Inside a knee damper, oil displaced by the piston rod goes to a small reservoir, and this plunger is the reservoir's moving floor. It slides in an anodised bore that is 24 mm wide down to 22.6 mm below the oil-side roof and widens to 25 mm below that. The rim of the end cap lies 35 mm below the roof, and the plunger needs at least 15 mm of travel. Oil ports open in the bore from 0.8 to 4.2 mm below the roof, and the seal, a 21.5 x 1.5 mm O-ring, must not run over them. A spring of 19 mm outside diameter pushes from the cap's side with 53 to 163 N; the oil stays under 0.4 MPa. During filling, the plunger is pulled back by a rod through a 3.4 mm hole in the middle of the cap. Quantity: 1,500 a year.

Pressure is low and the plunger moves at every step, so I turn it from acetal, which slides on the anodised bore without scoring it. It is 23.8 mm wide and 16 mm long.

A 14 mm boss on the oil side brings the length to 18.5 mm. It meets the roof first and leaves 16.5 mm of travel. At that stop the oil presses the O-ring on the lower flank of its groove, just below the ports. At the other stop the groove ends 22.5 mm below the roof, still in the 24 mm bore. The groove is 2 mm wide with a root of 21.6 mm, which squeezes the 1.5 mm ring to 1.2 mm.

From below, a pocket 19.5 mm wide and 11 mm deep takes the spring and leaves a 2.1 mm wall. Its floor has a blind M3 hole for the filling rod, which ends 2 mm short of the oil side, so nothing can leak through.

The model, in FreeCAD:

```python
"""Reservoir plunger: origin in the middle of its rim on the cap's side, z toward the oil.
RESERVOIR_ROOF and PLUNGER_TOP, the rim's place when the boss meets the roof, are heights in the damper, from its lower pivot."""

import FreeCAD as App
import Part
from FreeCAD import Vector

RESERVOIR_D = 24
RESERVOIR_ROOF = 30
PLUNGER_L = 16
PLUNGER_POCKET = 11
PLUNGER_GROOVE = 13.5
SPRING_POCKET_D = 19.5
PLUNGER_TOP = 11.5
GROOVE_W = 2
GROOVE_DEPTH = 1.2


def groove(d, z, width=GROOVE_W, depth=GROOVE_DEPTH):
    """A groove round a diameter d, with its middle at z."""
    base = Vector(0, 0, z - width / 2)
    return Part.makeCylinder(d / 2 + 1, width, base).cut(Part.makeCylinder(d / 2 - depth, width, base))


plunger = Part.makeCylinder((RESERVOIR_D - 0.2) / 2, PLUNGER_L)
plunger = plunger.makeChamfer(0.4, [e for e in plunger.Edges if isinstance(e.Curve, Part.Circle)])
boss = Part.makeCylinder(14 / 2, RESERVOIR_ROOF - PLUNGER_TOP - PLUNGER_L, Vector(0, 0, PLUNGER_L))  # stops the seal short of the oil ports
plunger = plunger.fuse(boss).removeSplitter()
plunger = plunger.cut(Part.makeCylinder(SPRING_POCKET_D / 2, PLUNGER_POCKET))
plunger = plunger.cut(Part.makeCylinder(3 / 2, PLUNGER_POCKET + 4.5))  # a rod draws the plunger to its place while the damper is filled
plunger = plunger.cut(Part.makeCylinder(2.5 / 2, PLUNGER_POCKET + 5.5))
plunger = plunger.cut(groove(RESERVOIR_D, PLUNGER_GROOVE))

result = plunger.removeSplitter()
Part.show(result)
```
